- Joint plate at the top of a lifting head. The head hangs from a ram by it, and can be taken off and put back in the same place.
- Datum: centre of the joint face, which looks up.
- The ram's flange is 520 x 248 mm and 20 thick. It has clearance holes for eight M16 screws at x = ±165 and ±225, y = ±80, and slip-fit holes for 16 mm dowels at x = ±195, y = 0. The screws come from above.
- Two upright steel side plates carry the head. Their inner faces lie at y = ±126. They rise past the joint face, 2 mm from the flange on each side.
- Cables and an air hose come down through a window in the flange, 170 x 150 mm.
- 43 mm below the joint face, other plates begin; no nut can be reached there.
- Load: 1.3 t of head and sheet.
- One per machine, 40 a year.

Nuts can't be reached from below, so the plate itself is tapped M16. That sets its thickness: 25 mm gives a thread one and a half diameters deep. For strength less would do: tightening pulls an M16 screw of class 8.8 with about 80 kN, and in S355 a thread one diameter deep, 16 mm, bears that. The load of 12.8 kN on eight screws adds only 1.6 kN each.

The plate is 252 mm wide and fits between the side plates, which are welded to its long edges from below. A bead on top would keep the flange off the joint face. At 540 mm it is slightly longer than the flange. A window of 170 x 150 mm continues the cables' way down.

Two dowels are pressed into holes of 15.98 mm and slip into the flange, so the head returns to its place.

S355, laser-cut. Welding moves the plate, so the holes are finished in a jig afterwards.

CAD program (build123d, mm):

```python
"""Adapter seat. The origin is the centre of its underside; the joint face lies at z = 25."""

from build123d import *

DOWEL_D = 16
PRESS = -0.02
DOWEL_PRESS = DOWEL_D + PRESS
RAM = (250, 250, 10)
RAM_WINDOW = (170, 150)
RAM_BOLT_X, RAM_BOLT_Y, RAM_DOWEL_X = (-225, -165, 165, 225), 80, 195
ADAPTER_GAP = RAM[0] + 2
ADAPTER_SEAT_L, ADAPTER_SEAT_T = 540, 25
UP, DOWN, RIGHT, LEFT, BACK, FRONT = (Vector(v) for v in ((0, 0, 1), (0, 0, -1), (1, 0, 0), (-1, 0, 0), (0, 1, 0), (0, -1, 0)))
CUT = Mode.SUBTRACT


def both(size, middle=0):
    return (middle - size, middle + size)


def grid(xs, ys):
    return [(x, y) for x in xs for y in ys]


def slab(wide, long, thick, radius=5, x=0, y=0, z=0, mode=Mode.ADD):
    """A rectangle with round corners, standing on z."""
    with BuildSketch(Plane.XY.offset(z)) as outline:
        with Locations((x, y)):
            RectangleRounded(wide, long, radius)
    extrude(outline.sketch, thick, dir=UP, mode=mode)


def holes(d, points, z=0, depth=None):
    """Holes along z."""
    with Locations(*[(x, y, z) for x, y in points]):
        Hole(d / 2, depth)


RAM_BOLTS = grid(RAM_BOLT_X, both(RAM_BOLT_Y))
long = ADAPTER_SEAT_L
wide = ADAPTER_GAP
thick = ADAPTER_SEAT_T
bolt = 16
dowel = DOWEL_PRESS

with BuildPart() as plate:
    slab(long, wide, thick, 3)
    slab(*RAM_WINDOW, thick, 20, mode=CUT)
    holes(bolt, RAM_BOLTS)
    holes(dowel, grid(both(RAM_DOWEL_X), [0]))

result = plate.part
```
